- Holds a pair of angular contact bearings down in the base of a ball screw lift.
- Bearings: 28 mm outside. Their outer ring stands 0.2 mm proud of the base; the inner ring is about 17 mm across at its rim.
- The 16 mm screw turns through the middle, at up to 2000 rpm.
- Base: flat top, 31.5 mm radius round the screw, with four M4 threads on a 40 mm circle.
- Upward thrust: at most 3.5 kN, when the lift runs into its lower bumper.
- Indoors, greased bearings. Needed: 200 a year.

The cap must press on the outer ring and touch nothing that turns. A 22 mm bore leaves a 3 mm wide land on the 28 mm ring, and clears both the inner ring and the 16 mm screw.

The outer ring stands 0.2 mm proud, so a plain flat face clamps it before the cap can reach the base. No spigot has to be held to a depth.

Thrust per screw is 3500 / 4 = 875 N, or 100 MPa in an M4. The load sits about 7.5 mm inside the screw circle. The cap bends as a ring, with 3500 x 7.5 / 2π = 4200 N mm on a radial section. Through a hole that section is 15 - 4.5 = 10.5 wide and 5 thick, so the stress is 4200 / (10.5 x 25 / 6) = 96 MPa.

The screws' own pull bends the cap in the same way, since it stands off the base, and that pull must exceed the thrust to keep the ring down. Tighten them to 1 N m, with thread locker. Each then pulls about 1 / (0.2 x 0.004) = 1250 N, or 5000 N in all, and the stress is 96 x 5000 / 3500 = 137 MPa, half the 275 MPa at which 6061-T6 yields. The usual 2 N m would double it, to about the yield point.

The outside is 52 mm, which leaves 2.5 mm beyond the screw heads. It is turned from a slug, then drilled and anodised.

The model, in CadQuery:

```python
"""Bearing cap."""

import cadquery as cq

CLEARANCE = {2.5: 2.9, 3: 3.4, 4: 4.5, 5: 5.5, 6: 6.6}  # ISO 273, medium

CAP_D = 52
CAP_T = 5
CAP_BORE = 22
CAP_CIRCLE = 40

result = (
    cq.Workplane("XY")
    .circle(CAP_D / 2)
    .extrude(CAP_T)
    .edges("%CIRCLE")
    .chamfer(0.3)
    .faces(">Z")
    .workplane(origin=(0, 0, CAP_T))
    .hole(CAP_BORE)
    .faces(">Z")
    .workplane(origin=(0, 0, CAP_T))
    .polarArray(CAP_CIRCLE / 2, 45, 360, 4)
    .hole(CLEARANCE[4])
)
```
